- Closes the rear of a cast can in which two springs balance an arm's weight.
- Datum: centre of the can's end face.
- Can: bore 268 mm, outside 296; eight M8 threads, 18 deep, on a 282 circle, the first at 22.5°.
- A piston stands 7.5 mm inside the end face with the arm upright, and the springs, pressed by 268 mm, push it toward the lid with 19 kN. In its centre, 1 mm below its face, lies the head of an M16 socket screw with a 14 mm hexagon.
- While the rod is being pinned to the arm, a tool must hold the piston by its centre from outside, with the same force.
- Air must pass in and out as the piston moves.
- Under a cloth cover, some oil mist. 150 a year.

This lid is a safety part: 19 kN may rest on its middle. A flat S235 disc does the job, plasma cut to 300 mm, so that it covers the can's edge by 2 mm all round.

With the force at its centre and support at the screw circle, a plate 19.05 mm thick sees about 200 MPa at the edge of its middle hole, just under its yield of 225. The eight screws share 19 kN, or 2.4 kN each. Until the rod has its eye, by which it is pinned to the arm, they alone hold the springs back, and whoever undoes them then lets the lid fly: the springs would still drive the piston 260 mm out of the can. Once the eye is on, it meets the can's nose after the lid has moved 1 mm, and holds them; whoever unscrews the eye with the lid off and the rod unpinned lets the piston fly. A bare lid would show none of this, so its outer face bears a label, 100 x 50 mm: springs under load, 19 kN; unscrew the rod's eye first, with this lid on; then undo these screws only under a press with 270 mm of stroke. The order matters: with the eye still on, the springs would stay loaded after the press has opened, and the screw in the piston's centre, which ties it to the rod, could then let it fly too. The label is of polyester, printed beneath a clear film against the oil mist, and is stuck on the paint before the lid goes on the can. Its middle lies 70 mm from the lid's, clear of the middle hole and of the screws.

The middle has an M16 thread right through. A jacking screw in it presses on the screw in the piston's centre and holds the springs while the rod is pinned. Its end is turned down to 13 mm over a length of 12, so that it stands on the floor of that screw's socket; a plain end would wedge in the socket's mouth. The plate's thickness gives that thread 1.2 diameters of grip. Afterwards the screw comes out, and the open hole lets the can breathe. All holes are made in a jig, and the lid is painted.

The part in build123d (millimetres):

```python
"""Can lid. z = 0 is its outer face; the can's end face lies at z = 19.05. The warning label, 100 x 50, is stuck on the outer face with its middle at (0, 70)."""

import math
from collections import namedtuple
from types import SimpleNamespace as Sizes
from build123d import *

STOCK = 4
PITCH = {3: 0.5, 4: 0.7, 5: 0.8, 6: 1, 8: 1.25, 10: 1.5, 12: 1.75, 14: 2, 16: 2, 20: 2.5, 24: 3}
CLEAR = {3: 3.4, 4: 4.5, 5: 5.5, 6: 6.6, 8: 9, 10: 11, 12: 13.5, 16: 17.5, 20: 22, 24: 25}  # ISO 273
CAN = Sizes(r=148, bore=268, front=308, wall=28, rear=-330, boss=48, guide=(60, 100), nose=343, shoulder=156, journal=50, bush=(55, 30), lid=19.05, bolts=(282, 8, 8), spigot=16)
Seat = namedtuple("Seat", "plane at d depth cored over lead keep", defaults=(0, 0, 2 * STOCK, 0, 0))  # a round, flat-bottomed cut; cored: open already; keep: a spigot that stays
Flat = namedtuple("Flat", "plane at w h over depth corner", defaults=(2 * STOCK, 0, 0))  # a face or a pocket
Holes = namedtuple("Holes", "plane spots d depth kind head pitch lead", defaults=("drill", None, None, 0))  # drill, ream or tap, blind or through; head: counterbore and its depth
Lead = namedtuple("Lead", "plane at d depth")  # a lead-in of 30 degrees at the mouth of a bore, for an O-ring
Groove = namedtuple("Groove", "plane at d depth")  # in a bore, for a circlip; plane is its outer flank


def facing(direction, at):
    """The face that looks along direction and lies at that coordinate. Spots on it are the other two coordinates, in the order x, y, z."""
    k = "XYZ".index(direction[1])
    return k, int(direction[0] + "1"), at


def on(plane, spot):
    """The place of a spot on a face, with z out of the material."""
    k, sign, at = plane
    unit = lambda i, s=1: tuple(s * (j == i) for j in range(3))
    return Plane((*spot[:k], at, *spot[k:]), x_dir=unit(int(k == 0)), z_dir=unit(k, sign)).location


def polar(r, angle, at=(0, 0)):
    return at[0] + r * math.cos(math.radians(angle)), at[1] + r * math.sin(math.radians(angle))


def circle(d, count, at=(0, 0)):
    """Spots on a bolt circle, the first half a step off the x axis."""
    return [polar(d / 2, (k + 0.5) * 360 / count, at) for k in range(count)]


def tap_drill(d, pitch=None):
    return round(d - (pitch or PITCH[d]) + 0.001, 1)


def chamfered(corners):
    """The points of a turned outline; a corner (r, z, c) is broken by c."""
    points = []
    for before, corner, after in zip(corners[-1:] + corners[:-1], corners, corners[1:] + corners[:1]):
        here = Vector(*corner[:2])
        sides = [here + (Vector(*other[:2]) - here).normalized() * corner[2] for other in (before, after)] if len(corner) > 2 else [here]
        points += [(p.X, p.Y) for p in sides]
    return points


def turned(corners, place=Location(), mode=Mode.ADD):
    """Revolves an outline of (r, z) about the z of place."""
    with BuildSketch(Plane(place * Plane.XZ.location)) as half:
        Polygon(*chamfered(list(corners)), align=None)
    return revolve(half.sketch, Axis(place.position, Plane(place).z_dir), mode=mode)


def sleeve(bore, d, z0, z1, c=0):
    edge = (c,) if c else ()
    return [(bore / 2, z0, *edge * bool(bore)), (d / 2, z0, *edge), (d / 2, z1, *edge), (bore / 2, z1, *edge * bool(bore))]


def belt(corners, less=0):
    """The face inside a belt that runs anticlockwise round circles (x, y, r)."""
    wheels = [(Vector(x, y), r - less) for x, y, r in corners]
    if len(wheels) == 1:
        return Face(Wire.make_circle(wheels[0][1], Plane(wheels[0][0])))
    runs = []
    for (p, r), (q, s) in zip(wheels, wheels[1:] + wheels[:1]):
        out = (q - p).normalized().rotate(Axis.Z, -math.degrees(math.acos((r - s) / (q - p).length)))
        runs.append((p + out * r, q + out * s))
    return Face(Wire([edge for (a, b), (c, _) in zip(runs, runs[1:] + runs[:1]) for edge in (Edge.make_line(a, b), Edge.make_tangent_arc(b, b - a, c))]))


def hole_outline(h):
    """A hole's half section. Threads stand at their major diameter, and blind ones on a deeper core hole."""
    r, top, sunk = h.d / 2, 2 * STOCK if h.head else 1, h.head[1] if h.head else 0
    mouth = [(0, top), (h.head[0] / 2, top), (h.head[0] / 2, -sunk), (r, -sunk)] if h.head else [(0, top), (r, top)]
    if h.lead:
        mouth = [(0, top), (r + h.lead + top, top), (r, -h.lead)]
    if h.kind in ("tap", "ream"):
        core, depth = (tap_drill(h.d, h.pitch) / 2, h.depth + 2 * (h.pitch or PITCH[h.d])) if h.kind == "tap" else (r - 0.15, h.depth + 2)
        return mouth + [(r, -h.depth), (core, -h.depth), (core, -depth), (0, -depth - core * math.tan(math.radians(20)))]
    if h.kind == "ream in jig":  # to the point of a 118 degree drill
        return mouth + [(r, -h.depth), (r - 0.2, -h.depth), (0, -h.depth - (r - 0.2) * math.tan(math.radians(31)))]
    return mouth + [(r, -h.depth - 1), (0, -h.depth - 1)]


def machine(cuts, place=Location()):
    """Cuts faces, seats and holes into the part in hand."""
    for cut in cuts:
        if isinstance(cut, Seat):
            r, keep, c = cut.d / 2, cut.keep / 2, cut.lead
            wall = [(r + c + 0.5, 0.5), (r, -c)] if c and not keep else [(r, cut.over)]
            spigot = [(keep, -c), (keep - c - 0.5, 0.5)] if c and keep else [(keep, cut.over if keep else wall[0][1])]
            turned([*wall, (r, -cut.depth), (keep, -cut.depth), *spigot], place * on(cut.plane, cut.at), Mode.SUBTRACT)
        elif isinstance(cut, Flat):
            with BuildSketch(Plane(place * on(cut.plane, cut.at)).offset(-cut.depth)) as area:
                RectangleRounded(cut.w, cut.h, cut.corner) if cut.corner else Rectangle(cut.w, cut.h)
            extrude(area.sketch, cut.depth + cut.over, mode=Mode.SUBTRACT)
        elif isinstance(cut, Lead):
            cone = [(cut.d / 2 + (cut.depth + z) * math.tan(math.radians(30)), z) for z in (0.5, -cut.depth - 0.5)]
            turned([(0, cone[0][1]), *cone, (0, cone[1][1])], place * on(cut.plane, cut.at), Mode.SUBTRACT)
        elif isinstance(cut, Groove):
            turned(sleeve(0, cut.d, -cut.depth, 0), place * on(cut.plane, cut.at), Mode.SUBTRACT)
        else:
            with BuildPart() as hole:
                turned(hole_outline(cut))
            with Locations(*(place * on(cut.plane, spot) for spot in cut.spots)):
                add(hole.part, mode=Mode.SUBTRACT)


def pierced(corners, *holes):
    """A flat blank: a belt's outline less round holes (spots, d)."""
    with BuildSketch() as blank:
        add(belt(corners))
        for spots, d in holes:
            with Locations(*spots):
                Circle(d / 2, mode=Mode.SUBTRACT)
    return blank.sketch


def can_lid_blank():
    return pierced([(0, 0, CAN.r + 2)])


CAN_LID_HOLES = [Holes(facing("+Z", CAN.lid), circle(*CAN.bolts[:2]), CLEAR[8], CAN.lid), Holes(facing("+Z", CAN.lid), [(0, 0)], 16, CAN.lid, "tap through")]
face = can_lid_blank()
t = CAN.lid
cuts = CAN_LID_HOLES

with BuildPart() as part:
    extrude(face, t, dir=(0, 0, 1))
    machine(cuts)

result = part.part
```
